This is the lower plate of the robot's wrist, which carries the head on an upright kingpin. 200 a year.

Take the tilt axis as x = 0, with x toward the pane. Two upright cheeks, 12 mm thick and 54 mm apart inside, stand on the plate from x = −5 to 245. The 40 mm kingpin is at x = 290 and also runs in a deck whose middle is about 110 mm higher. A post with a 40 mm spigot, 10 mm long, stands at x = 136 and steadies the swing pinion. Two M12 × 1 proximity switches at x = 224, 14 mm each side of centre, look up at the swinging head and must be adjustable in height.

With an 800 kg pane, the head rests on the plate with 9 kN and tips the kingpin with 2.75 kN m.

The hard spot is the overhang: the kingpin stands 45 mm beyond the cheeks. There 9 kN bends the plate with 405 N m. At 78 × 20 mm its section modulus is 5,200 mm³, so the stress is 78 MPa. The tipping moment adds 2,750 / 0.11 = 25 kN sideways on the pin, which bears in its hole with 31 MPa. Laser-cut S355, 20 mm thick, carries both.

The 78 mm width matches the cheeks' outer faces. The front end is a half circle about the kingpin, which leaves 19 mm of metal round the hole.

The program shows the kingpin's hole finished, at 40 mm. The laser cuts it at 37 mm, and it is bored to size in line with the deck's after welding, because welding moves both. The post's hole is 40.3 mm, loose enough to set the post before it is welded. The switches screw straight into the plate: 20 mm of thread holds them steady, and turning them sets their gap.

CAD program (build123d, mm):

```python
"""Wrist sole."""

import math
from build123d import *

WELD_PLAY = 0.3
SENSOR_D = 12
CHEEK_T = 12
WRIST_Y = 27
KINGPIN_X = 290
KINGPIN_D = 40
SOLE_T = 20
MODULE = 4
GEAR_TEETH = 60
PINION_TEETH = 17
CENTRES = MODULE * (GEAR_TEETH + PINION_TEETH) / 2
SWING_SENSOR = (66, 14)
POST_SPIGOT = 40
CUT = Mode.SUBTRACT


def polar(r, angle, about=(0, 0)):
    return about[0] + r * math.cos(math.radians(angle)), about[1] + r * math.sin(math.radians(angle))


def bearing_of(a, b):
    return math.degrees(math.atan2(b[1] - a[1], b[0] - a[0]))


def corners(size, about=(0, 0)):
    return sorted({(about[0] + i * size[0] / 2, about[1] + k * size[1] / 2) for i in (-1, 1) for k in (-1, 1)})


def belt(*nodes):
    """An outline drawn anticlockwise round corners (x, y) and circles (x, y, r); a negative r is a hollow."""
    nodes = [(*n, 0)[:3] for n in nodes]
    after = nodes[1:] + nodes[:1]
    ways = [bearing_of(a, b) + math.degrees(math.asin((a[2] - b[2]) / math.dist(a[:2], b[:2]))) for a, b in zip(nodes, after)]
    edges = []
    for k, (a, b) in enumerate(zip(nodes, after)):
        turn = (ways[k] - ways[k - 1]) % 360 - 360 * (a[2] < 0)
        if a[2]:
            edges.append(Edge.make_three_point_arc(*(polar(a[2], ways[k] - 90 - turn * f, a) for f in (1, 0.5, 0))))
        edges.append(Edge.make_line(polar(a[2], ways[k] - 90, a), polar(b[2], ways[k] - 90, b)))
    return Face(Wire(edges))


def holes(points, d):
    with Locations(*points):
        Circle(d / 2, mode=CUT)


SWING_SENSORS = corners((0, 2 * SWING_SENSOR[1]), (KINGPIN_X - SWING_SENSOR[0], 0))

half = WRIST_Y + CHEEK_T
with BuildPart() as sole:
    with BuildSketch():
        add(belt((-5, half), (-5, -half), (KINGPIN_X, 0, half)))
        holes([(KINGPIN_X, 0)], KINGPIN_D)
        holes([(KINGPIN_X - CENTRES, 0)], POST_SPIGOT + WELD_PLAY)
        holes(SWING_SENSORS, SENSOR_D)
    extrude(amount=SOLE_T)

result = sole.part
```
